A small servo motor inside a robot's elbow drives the roll shaft by a toothed belt inside the forearm. Design what holds the motor to the forearm's flat rear face.

Datum: the motor's axis, with +x toward the roll axis, 69.7 mm away. The motor has a 60 mm square flange, 7 mm thick, a 50 mm pilot 3 mm high, and holes for four M5 screws on 70 mm; the screws come from the motor's side and are 12 mm long. A 50 mm pulley hub turns about the roll axis, right beside your part. The forearm's face is open for the belt: the opening has a radius of 35 mm about the motor's axis and widens to 48 mm about the roll axis. M4 threads may be placed in the metal round it where you need them. Your part lies in an opening in the elbow's front wall, which ends at y = 55 and -55 and at x = -36.

The belt pulls with about 150 N at peak torque, plus its tension, and must be tightened by moving the motor along x. A fitter reaches in only from the -y side, with the motor in place. The forearm's casting is earthed to the motor's frame through this part. 300 a year.

The 12 mm screws pass a 7 mm flange, so only 5 mm of thread is left to hold the motor. That calls for steel: a 6 mm plate of C45, laser-cut, bored to 50 mm and tapped M5. It is zinc plated and left unpainted, so that it conducts.

Three M4 screws fix it, at (34, 46), (34, -46) and (-14, -46). A fourth, at (-14, 46), would hide behind the motor from the fitter's side, so that corner is cut away. The screw at (34, 46) stays in sight past the motor's edge.

Each hole is a slot of 8.5 x 4.5 mm along x, which gives 4 mm of travel to fit and tighten the belt. Washers captive on the screws bridge the slots.

Toward the roll axis the edge is drawn in to x = 36. The pulley's hub comes to 69.7 - 25 = 44.7, which leaves 8.7 mm between them.

The model, in CadQuery:

```python
"""J4 motor plate."""

import cadquery as cq

WRIST_MOTOR_PILOT = 50
WRIST_MOTOR_PCD = 70
WRIST_MOTOR_SCREW = 5
MOTOR_PLATE_SHEET = 6
MOTOR_PLATE_SLOT = (8.5, 4.5)
J4_MOTOR_PLATE = [(-31, -52), (44, -52), (44, -30), (36, -22), (36, 22), (44, 30), (44, 52), (20, 52), (0, 31), (-31, 31)]  # x points at the roll axis
J4_PLATE_SCREWS = [(34, 46), (34, -46), (-14, -46)]  # none lies behind the motor, seen from the fitter's side, -y

plate = cq.Workplane("XY").polyline(J4_MOTOR_PLATE).close().extrude(MOTOR_PLATE_SHEET)

# corners of the recess in the +x side, then those of the outline
plate = plate.edges("|Z").filter(lambda e: e.Center().x > 30 and abs(e.Center().y) < 40).fillet(4)
plate = plate.edges("|Z").filter(lambda e: e.Center().x < 10 or abs(e.Center().y) > 40).fillet(5)

plate = (
    plate.faces(">Z").workplane(origin=(0, 0, 0))
    .pushPoints(J4_PLATE_SCREWS).slot2D(*MOTOR_PLATE_SLOT).cutThruAll()
    .faces(">Z").workplane(origin=(0, 0, 0))
    .hole(WRIST_MOTOR_PILOT)
    .faces(">Z").workplane(origin=(0, 0, 0))
    .polarArray(WRIST_MOTOR_PCD / 2, 45, 360, 4).hole(WRIST_MOTOR_SCREW)
)

result = plate
```
